- One of four legs that carry the upper half of a patrol robot over an open waist, where a lidar looks out all round.
- Datum: centre of the foot pad's top face; s runs horizontally toward the lidar.
- Foot: steel pad, 48 mm across, with two M8 threads at s = −8.5 and 8.5.
- Head: underside of a 5 mm platform plate, 231 mm up, with M8 clearance holes at s = 126 and 148; its screws come from above.
- A trim cover, 44 mm wide outside, slips over the leg and is held by one M4 screw from each side, at s = 72, 142 mm up.
- The leg must hide as little of the lidar's view as it can.
- The four share about 28 kg, at 3 g over bumps.
- Rain and salt air.
- 160 a year.

The load is small and the view matters, so the leg should be narrow and stiff. I mill it from 6061-T6 plate. The whole side view is one contour, 32 mm wide, and the holes follow in a jig.

The leg is 24 mm deep. It stands upright above the foot, then leans 27° inward to the head.

The foot's toe points outward, with both screws outside the leg, where a key reaches them from above. The toe is 10 mm thick and is the weakest section. Taken as a free cantilever, one leg carries 28/4 × 9.81 × 3 = 206 N at 137 mm. That puts about 24 N m on the toe's root, 20 mm from the datum: 24,000 / (32 × 10²/6) = 45 MPa, far below the yield of about 240 MPa.

The head is 22 mm thick, so that its M8 threads, 14 mm deep, end blind. Large radii, 30 and 54 mm, lead round the knee.

CAD program (CadQuery, mm):

```python
"""Strut."""

from math import cos, radians, sin, tan
import cadquery as cq

PITCH = {3: 0.5, 4: 0.7, 5: 0.8, 6: 1, 8: 1.25}
CLEAR = {3: 3.4, 4: 4.5, 5: 5.5, 6: 6.6, 8: 9}
PAD_TOP = 321
STRUT_LEAN = 27
STRUT_W = 32
STRUT_DEEP = 24
TOE_S, TOE_H, TOE_BOLTS, ANKLE_S, KNEE_H, HEAD_S, HEAD_H, HEAD_BOLTS = -20, 10, (-8.5, 8.5), 20, 67, 158, 22, (126, 148)
SLEEVE_SCREW = 90
PLATFORM_Z = 552
STRUT_H = PLATFORM_Z - PAD_TOP


def tap(body, plane, points, d, depth):
    """Blind tapped holes, with the drill's run-out below the thread."""
    core, end = d - PITCH[d], depth + 2 * PITCH[d]
    tool = (
        cq.Workplane("XZ")
        .polyline([(0, 0), (d / 2, 0), (d / 2, -depth), (core / 2, -depth), (core / 2, -end), (0, -end - 0.3 * core)])
        .close()
        .revolve(360, (0, 0, 0), (0, 1, 0))
        .val()
    )
    return body.cut(cq.Workplane(plane).pushPoints(points).eachpoint(lambda at: tool.moved(at), True))


SHIN = cq.Plane(
    origin=(ANKLE_S, 0, KNEE_H),
    xDir=(cos(radians(STRUT_LEAN)), 0, -sin(radians(STRUT_LEAN))),
    normal=(sin(radians(STRUT_LEAN)), 0, cos(radians(STRUT_LEAN))),
)

lean, inner = tan(radians(STRUT_LEAN)), ANKLE_S + STRUT_DEEP
crook = KNEE_H - STRUT_DEEP * tan(radians(STRUT_LEAN / 2))
under = STRUT_H - HEAD_H
armpit = inner + (under - crook) * lean

strut = (
    cq.Workplane("XZ")
    .polyline([
        (TOE_S, 0), (inner, 0), (inner, crook), (armpit, under), (HEAD_S, under), (HEAD_S, STRUT_H),
        (ANKLE_S + (STRUT_H - KNEE_H) * lean, STRUT_H), (ANKLE_S, KNEE_H), (ANKLE_S, TOE_H), (TOE_S, TOE_H),
    ])
    .close()
    .extrude(STRUT_W / 2, both=True)
)
for height, s, radius in (
    (crook, inner, 30),
    (KNEE_H, ANKLE_S, 30 + STRUT_DEEP),
    (under, armpit, 9),
    (TOE_H, ANKLE_S, 4.5),
    (0, inner, 18),
):
    strut = strut.edges(cq.selectors.NearestToPointSelector((s, 0, height))).fillet(radius)

strut = strut.cut(cq.Workplane("XY").pushPoints([(s, 0) for s in TOE_BOLTS]).circle(CLEAR[8] / 2).extrude(TOE_H))
strut = tap(strut, cq.Plane.named("XY", (0, 0, STRUT_H)), [(s, 0) for s in HEAD_BOLTS], 8, 14)
for side in (1, -1):
    screw = SHIN.toWorldCoords((STRUT_DEEP / 2, side * STRUT_W / 2, SLEEVE_SCREW))
    strut = tap(strut, cq.Plane(origin=screw, xDir=(1, 0, 0), normal=(0, side, 0)), [(0, 0)], 4, 9)

result = strut
```
